A split aluminium band clamps a prosthetic leg's tube, and this part takes the thread of its M5 clamp screw, class 10.9, tightened to 7 N m. It sits in an 8 mm hole that runs straight through the band's 18 mm height, and the screw crosses that hole at mid height through a 5.5 mm clearance hole, reaching 6 mm past its centre. The two jaws tilt a little as their 2.4 mm slit closes, the screw is undone and tightened again whenever the leg is set to another height, rain and sweat get in, and 1,500 are needed a year.

At 7 N m an M5 screw pulls about 7 / (0.2 × 0.005) = 7 kN. Threads cut in the aluminium would wear with every refit, and a flat nut would bend the screw as the jaws tilt. A round nut lying across the screw turns in its hole and stays square to it.

It is 7.9 mm in diameter, so it slips into the hole by hand, and as long as the band is high, 18 mm. After chamfers and the screw's hole that leaves about 112 mm² to carry the pull, or 62 MPa on the aluminium. The M5 thread runs right through, and the screw passes out beyond it. The nut's round flanks cut the first and last turns short, so the thread is whole over 2 × √(3.95² − 2.5²) = 6.1 mm of the 7.9, still more than the screw's own diameter.

Stainless 420, hardened, keeps the thread good over many refits and resists rust. Both ends are chamfered by 0.4 mm, so it goes in either way up. It is turned from bar, then cross-drilled and tapped in a jig.

The model, in CadQuery:

```python
"""Barrel nut."""

import cadquery as cq

LEAD = 0.4  # lead-in chamfer
BAND_H = 18
BARREL_D = 8

barrel = (
    cq.Workplane("XY")
    .cylinder(BAND_H, (BARREL_D - 0.1) / 2)
    .faces("|Z")
    .edges()
    .chamfer(LEAD)
)

cross_hole = cq.Workplane("YZ").circle(5 / 2).extrude(BARREL_D, both=True)

result = barrel.cut(cross_hole)
```
